A winch drum that raises a telescope of cameras. Distances are from the gear motor's mounting face, along its shaft.

- Shaft: 6 mm, with a flat 2.5 mm from its axis, ending at 14 mm.
- The motor's screw heads reach to 6 mm and lie partly beside the shaft, 12 mm from its axis.
- Cord: 1.2 mm thick. It must leave 10 mm from the axis, in a band centred 14 mm from the face, and wind up 435 mm.
- Pull: 50 N in use, 150 N if the motor stalls.
- A fixed wall stands 17.5 mm from the axis.
- The cord must be renewable without new parts.
- 12 a year, in the open air of a hall.

435 mm on a 10 mm radius is 6.9 turns, or 8.3 mm of cord lying side by side. The groove is 12 mm wide, so the cord stays in one layer and the lift per turn stays constant. Its floor is 18.8 mm across, which puts the cord's middle at 10 mm.

The flanges are 28 mm across, 3.5 mm clear of the wall. The drum starts at 6.5 mm, just above the screw heads, and is 15 mm long, so that the groove is centred on the cord.

The shaft ends inside the drum, so the set screw must sit under the cord. An M3 × 6 screw goes in through the groove's floor onto the flat and ends 0.9 mm below the floor, where the cord passes over it.

The cord leaves through a 2 mm hole in the outer flange and is knotted outside, within reach. The piece is turned from aluminium bar and anodised.

The model, in FreeCAD:

```python
"""Drum."""

import FreeCAD as App
import Part
from FreeCAD import Vector

UP = Vector(0, 0, 1)
RIGHT = Vector(1, 0, 0)
LEAD_IN = 0.3

CORD_D = 1.2
CORD_EYE = 2
DRUM_R = 10
DRUM, DRUM_GROOVE, DRUM_SCREW = (28, 6.5, 21.5), (2 * DRUM_R - CORD_D, 8, 20), 10.5
DRUM_BORE = 6.05

DRUM_SET_SCREW = Vector(0, 0, DRUM_SCREW)
DRUM_EYE = Vector(-DRUM_R - 1.2, 0, DRUM_GROOVE[2])  # the cord is knotted outside this flange

d, low, high = DRUM
floor_d, groove_low, groove_high = DRUM_GROOVE
outer, floor, bore = d / 2, floor_d / 2, DRUM_BORE / 2

# The half section of the drum, to revolve about z
corners = [
    (bore + LEAD_IN, low),
    (outer - LEAD_IN, low),
    (outer, low + LEAD_IN),
    (outer, groove_low),
    (floor, groove_low),
    (floor, groove_high),
    (outer, groove_high),
    (outer, high - LEAD_IN),
    (outer - LEAD_IN, high),
    (bore + LEAD_IN, high),
    (bore, high - LEAD_IN),
    (bore, low + LEAD_IN),
]
points = [Vector(r, 0, z) for r, z in corners]
half = Part.Face(Part.makePolygon(points + points[:1]))
drum = half.revolve(Vector(0, 0, 0), UP, 360)

drum = drum.cut(Part.makeCylinder(3 / 2, floor_d / 2, DRUM_SET_SCREW, RIGHT))
drum = drum.cut(Part.makeCylinder(CORD_EYE / 2, high - groove_high, DRUM_EYE, UP))

result = drum
Part.show(result)
```
